A seed meter needs a container on top that feeds its roller and shows the seed level. Datum: the roller's axis at the meter's motor-side face; x rearward, y up, z across.

1. Meter housing: x ±39, top at y = 33, 25 mm deep in z. The roller's bore, 57 mm across, is open at z = 25, and this part must close it.
2. Feed slot in the top: x −12 to 20, z 4 to 25.
3. Two 3.5 mm screws along z, at x ±30, y = 14.
4. Snap lid: 128.6 × 88.6 mm inside, skirt 10 mm. Its long sides have central windows 42 mm wide, 4 to 7.3 mm below the rim.
5. Hold 0.6 litre of 3 mm pelleted seed, and empty by itself.
6. Room: x −50 to 130, y up to 180. Rows stand 180 mm apart.
7. Sun, dust, vibration. 240 a year.

The operator must see the seed, and the shape joins an offset funnel to an upright side plate. Printing in clear resin makes that in one piece; at 240 a year I avoid a complicated mould. It is printed mouth down.

Above y = 98 the container is 128 × 88 mm outside with 2.5 mm walls, up to y = 142. Below, it funnels to a 32 × 20 mm throat over the feed slot. Together they hold about 0.7 litre. The rear slope is the flattest, at 35°; emptying there needs a test with real seed.

A 3 mm base sits on the housing, and a 3 mm plate hangs down to close the roller's side. It takes both screws through 3.9 mm holes. Two barbs, 40 mm long and 1 mm proud, snap into the lid's windows; squeezing the long walls frees it. Sunlight will age the resin, so I treat the hopper as a replaceable part.

The model, in FreeCAD:

```python
"""Hopper."""

import math
import FreeCAD as App
import Part
from FreeCAD import Vector

SIDES = (-1, 1)
DECK_TOP = 256
METER_AT = (-69, 312)
METER_W = 25
METER_HALF = 39
METER_TOP = 33
METER_WALL = 4
ROLLER_W = 20
THROAT = (-12, 20)
METER_MID = METER_WALL + 0.5 + ROLLER_W / 2
METER_FOOT = DECK_TOP - METER_AT[1]
METER_SCREWS = [(-30, 14), (30, 14)]
HOPPER, HOPPER_BACK, HOPPER_KNEE, HOPPER_TOP, HOPPER_T = (128, 88), 47, 98, 142, 2.5
BARB_L, BARB_OUT, BARB_DROP = 40, 1, 7


def block(x, y, z):
    """A box between limits."""
    return Part.makeBox(x[1] - x[0], y[1] - y[0], z[1] - z[0], Vector(x[0], y[0], z[0]))


def rounded(x, y, length, width, r):
    """A level rounded rectangle at height y, centred on x and the roller's middle."""
    arcs = []
    for i, (sx, sz) in enumerate([(1, -1), (-1, -1), (-1, 1), (1, 1)]):
        centre = Vector(x + sx * (length / 2 - r), y, METER_MID + sz * (width / 2 - r))
        angles = [math.radians(90 * i + a) for a in (0, 45, 90)]
        arcs.append([centre + Vector(r * math.cos(a), 0, -r * math.sin(a)) for a in angles])
    edges = []
    for i, arc in enumerate(arcs):
        edges.append(Part.Arc(*arc).toShape())
        edges.append(Part.LineSegment(arc[2], arcs[(i + 1) % 4][0]).toShape())
    return Part.Wire(edges)


def holes(points, d, z=(-200, 200)):
    """Cylinders along z, between two heights."""
    return [Part.makeCylinder(d / 2, z[1] - z[0], Vector(x, y, z[0])) for x, y in points]


t, throat = HOPPER_T, (THROAT[1] - THROAT[0], ROLLER_W)
throat_x = sum(THROAT) / 2

body = block((-METER_HALF, METER_HALF), (METER_TOP, METER_TOP + 3), (0, METER_W + 3))
side = block((-METER_HALF, METER_HALF), (METER_FOOT + 10, METER_TOP), (METER_W, METER_W + 3))  # closes the roller's side
body = body.fuse(side)

for wall in (t, 0):
    bottom = rounded(throat_x, METER_TOP + 3, throat[0] + 3.6 * wall, throat[1] + 2.4 * wall, 2 + wall)
    knee = rounded(HOPPER_BACK, HOPPER_KNEE, HOPPER[0] + 2 * (wall - t), HOPPER[1] + 2 * (wall - t), 6 + wall)
    funnel = Part.makeLoft([bottom, knee], True, False)
    bin_part = Part.Face(knee).extrude(Vector(0, HOPPER_TOP - HOPPER_KNEE, 0))
    if wall:
        body = body.fuse(funnel).fuse(bin_part)
    else:
        body = body.cut(funnel).cut(bin_part)

body = body.cut(Part.Face(rounded(throat_x, METER_TOP, *throat, 2)).extrude(Vector(0, 3, 0)))

barb = [(0, -1), (0, BARB_OUT), (0.5, BARB_OUT), (2.5, 0), (2.5, -1)]
for s in SIDES:  # barbs for the lid; a squeeze on the long walls frees it
    points = [
        Vector(HOPPER_BACK - BARB_L / 2, HOPPER_TOP - BARB_DROP + y, METER_MID + s * (HOPPER[1] / 2 + z))
        for y, z in barb
    ]
    profile = Part.Face(Part.makePolygon(points + points[:1]))
    body = body.fuse(profile.extrude(Vector(BARB_L, 0, 0)))

for hole in holes(METER_SCREWS, 3.9):
    body = body.cut(hole)

result = body.removeSplitter()
Part.show(result)
```
